A weight bench's sloping main beam meets its upright front post. This bracket stays on the post and lets the buyer bolt the beam on.

- Beam: 45 mm square steel tube with 4.5 mm corner radii, rising 12 degrees toward the post.
- It has two 11 mm cross holes on its centreline, 20 and 70 mm from its front end.
- Post: 50 mm square steel tube. Its vertical rear face is 29 mm ahead of the front hole, measured along the beam's axis.
- The joint carries 2,700 N down, and a moment of 200 N m from a weight lever that tips the post forward.
- The buyer has one spanner and no way to hold a bolt's head.
- The space beside the beam and for 60 mm below it is free.
- 20,000 a year, indoors.

I fold a channel from 4 mm mild steel that sits over the beam like a cap. Its inside width is 46 mm. That leaves 0.5 mm a side before coating, so the coated beam still slips in.

The moment sets the bolting. Two bolts 50 mm apart share 200 N m as a pair of 4 kN forces. The 2,700 N adds 1.35 kN to each, so the rear one carries about 5.4 kN. Both are M10 short-neck carriage bolts (ISO 8678) in 11 mm square holes, so the heads can't turn and one spanner is enough. The 4 mm sheet takes the whole 3.6 mm depth of the bolt's square neck; an ordinary carriage bolt's neck is too deep.

The cheeks hang 43 mm below the beam. Their front edges are cut at 12 degrees to lie along the vertical post, which gives each a weld about 85 mm long against the tipping moment.

The part is pierced and folded in a progressive die, with 5 mm inside radii at the bends, then welded to the post and powder coated.

CAD program (FreeCAD, mm):

```python
"""Saddle, drawn upside down: z runs down from the top of its back, and x along the beam toward the post, from the front bolt hole."""

import FreeCAD as App
import Part
from FreeCAD import Vector

beam_box = (45, 45, 3)
heavy, heavy_r = 4, 5  # sheet and inside bend radius; the sheet takes the short square neck of the bolt
frame_hole = 11
end_play = 0.5
saddle_bolts = (-50, 0)
saddle_cheek = [(-68, 48, 5), (-30, 56, 60), (4, 88, 10), (15.3, 92, 2), (33, 9, 0)]
beam_gap = beam_box[0] + 2 * end_play


def rounded(outline, width):
    """A plate across y, width to each side, with the corners of its outline in x and z rounded."""
    points = [Vector(x, -width, z) for x, _, z in [(x, 0, z) for x, z, _ in outline]]
    plate = Part.Face(Part.makePolygon(points + points[:1])).extrude(Vector(0, 2 * width, 0))
    for x, z, r in outline:
        if r:
            corner = Vector(x, 0, z)
            edge = min(plate.Edges, key=lambda e: (e.CenterOfMass - corner).Length)
            plate = plate.makeFillet(r, [edge])
    return plate


def block(width, z, r):
    """A long block standing on z, with its two lower edges along x rounded."""
    box = Part.makeBox(300, width, 150, Vector(-150, -width / 2, z))
    edges = [e for e in box.Edges if abs(e.CenterOfMass.x) < 1e-6 and abs(e.CenterOfMass.z - z) < 1e-6]
    return box.makeFillet(r, edges)


def channel(gap, cheek, t, r):
    """A U of sheet with its back on z = 0; cheek is the outline of both legs in x and z."""
    outer = block(gap + 2 * t, 0, r + t)
    inner = block(gap, t, r)
    legs = rounded([(cheek[-1][0], -1, 0), *reversed(cheek), (cheek[0][0], -1, 0)], gap)
    return outer.cut(inner).common(legs)


bolt_holes = []
for x in saddle_bolts:
    z = beam_box[1] / 2 + heavy
    hole = Part.makeBox(frame_hole, 200, frame_hole, Vector(x - frame_hole / 2, -100, z - frame_hole / 2))
    bolt_holes.append(hole.makeFillet(0.5, [e for e in hole.Edges if abs(e.CenterOfMass.y) < 1e-6]))

result = channel(beam_gap, saddle_cheek, heavy, heavy_r).cut(bolt_holes)
Part.show(result)
```
